This part closes the front axle's motor tub on a camera crawler and carries the axle on a roll spindle. All positions are from its centre, x across and z up.

- Tub: mouth 124 x 50. It has holes for 2.2 mm thread-forming screws at (±59.5, ±16), (±45, ±22.5) and (±14.5, ±22.5), and 3 mm pegs, 3 high, at (30, 21.5) and (-30, -21.5). Tub and cover may differ in length by 0.4 mm.
- Spindle: a 14.5 mm collar passes through the centre. Its 30 mm flange bears on the tub side, with four M3 threads on a 24 mm circle at 45°.
- Neck: a 50 mm disc on the other side, clamped by the same M3 screws. Its rim has scallops of 3.5 mm radius about the tub screws at (±14.5, ±22.5), which let a driver past.
- Two ears on the body stand 5.6 mm from the tub's mouth, at x 26 to 34, and catch the axle when a wheel is knocked back.
- Twist of 8 N·m between tub and neck.
- 100 a year.

A flat plate does this job, so I print it in PETG with its inner face on the bed, which gives the tub and the spindle flange a flat seat.

It is 5 mm thick. That leaves 0.6 mm to the body's ears, and 2.8 mm under the screw heads, which lie in notches 2.2 deep. The screws are only 2.5 mm from the edge, so the notches run out through it.

One peg sits in a round 3.3 mm hole and fixes the position. The other sits in a slot 4.3 long that points at the first, so it stops rotation but not a difference in length. The screw holes are 2.8 mm for the same reason.

The centre hole is 14.8 mm, with a chamfer on the flange side. Four 3.4 mm holes pass the M3 screws; at 12 mm radius, 8 N·m would put 167 N on each if friction gave no help.

The model, in FreeCAD:

```python
"""Front cover. In x and z the origin is the plate's centre; in y the plate lies from -18, its inner face on the tub, to -23, its outer face."""

import math
import FreeCAD as App
import Part
from FreeCAD import Vector

COVER, HEIGHT = 5, 50
SLIP = 0.3
SCREW_IN = 2.5  # cover screws from the edge
SCREW_Z = HEIGHT / 2 - SCREW_IN
WIDE_CLEAR = 2.8  # coarse holes for them in the long axle covers, which the pegs locate
NOTCH_W, NOTCH_DEPTH = 4.6, 2.2  # the heads lie in notches that are open to the edge
PEG_D, PEG_H, PEG_X, PEG_Z = 3, 3, 30, 21.5  # locating pegs
PEG_FLOAT = 0.5  # the second peg of a pair lies in a slot, which lets the two prints differ this much more each way
AXLE_W = 124
MOUTH = -18
END_SCREW_Z = 16
END_SCREWS = [(sx * (AXLE_W / 2 - SCREW_IN), sz * END_SCREW_Z) for sx in (-1, 1) for sz in (-1, 1)]
MID_SCREW_X, FRONT_SCREW_X = 14.5, 45
MID_SCREWS, FRONT_SCREWS = ([(sx * x, sz * SCREW_Z) for sx in (-1, 1) for sz in (-1, 1)] for x in (MID_SCREW_X, FRONT_SCREW_X))
FRONT_COVER_SCREWS = END_SCREWS + FRONT_SCREWS + MID_SCREWS
AXLE_PEGS = [(PEG_X, PEG_Z), (-PEG_X, -PEG_Z)]
FLANGE_PCD = 24
COLLAR_D = 14.5
OUTWARD = Vector(0, -1, 0)  # away from the tub


def discs(points, d, depth):
    """Round cutters from the inner face outward."""
    return [Part.makeCylinder(d / 2, depth, Vector(x, MOUTH, z), OUTWARD) for x, z in points]


def slot(centre, spacing, width, angle):
    """A slot's face, parallel to the plate, with its end arcs' centres spacing apart."""
    a = math.radians(angle)
    along = Vector(math.cos(a), 0, math.sin(a))
    side = Vector(-math.sin(a), 0, math.cos(a)) * (width / 2)
    tip = along * (width / 2)
    p = centre - along * (spacing / 2)
    q = centre + along * (spacing / 2)
    return Part.Face(Part.Wire([
        Part.LineSegment(p + side, q + side).toShape(),
        Part.Arc(q + side, q + tip, q - side).toShape(),
        Part.LineSegment(q - side, p - side).toShape(),
        Part.Arc(p - side, p - tip, p + side).toShape(),
    ]))


def notches(points):
    """Seats for the cover screws' heads, each open to the nearest edge."""
    seats = []
    for x, z in points:
        dx, dz = (0, math.copysign(SCREW_IN, z)) if abs(z) == SCREW_Z else (math.copysign(SCREW_IN, x), 0)
        face = slot(Vector(x + dx, MOUTH - COVER, z + dz), 2 * SCREW_IN, NOTCH_W, 90 if dz else 0)
        seats.append(face.extrude(OUTWARD * -NOTCH_DEPTH))
    return seats


def peg_seats(pegs, depth):
    """A round hole that places a cover, and a slot in line with it that keeps the cover from turning."""
    (x0, z0), (x1, z1) = pegs
    face = slot(Vector(x1, MOUTH, z1), 2 * PEG_FLOAT, PEG_D + SLIP, math.degrees(math.atan2(z1 - z0, x1 - x0)))
    return discs([(x0, z0)], PEG_D + SLIP, depth) + [face.extrude(OUTWARD * depth)]


def axle_cover(screws):
    cover = Part.makeBox(AXLE_W, COVER, HEIGHT, Vector(-AXLE_W / 2, MOUTH - COVER, -HEIGHT / 2))
    cover = cover.cut(discs(screws, WIDE_CLEAR, COVER))
    cover = cover.cut(notches(screws))
    return cover.cut(peg_seats(AXLE_PEGS, PEG_H + 0.4))


FLANGE_SCREWS = [(FLANGE_PCD / 2 * math.cos(math.radians(a)), FLANGE_PCD / 2 * math.sin(math.radians(a))) for a in (45, 135, 225, 315)]

cover = axle_cover(FRONT_COVER_SCREWS)
cover = cover.cut(discs(FLANGE_SCREWS, 3.4, COVER))
r = (COLLAR_D + SLIP) / 2
cover = cover.cut(Part.makeCone(r + 0.5, r, 0.5, Vector(0, MOUTH, 0), OUTWARD))
cover = cover.cut(Part.makeCylinder(r, COVER - 0.5, Vector(0, MOUTH - 0.5, 0), OUTWARD))

result = cover.removeSplitter()
Part.show(result)
```
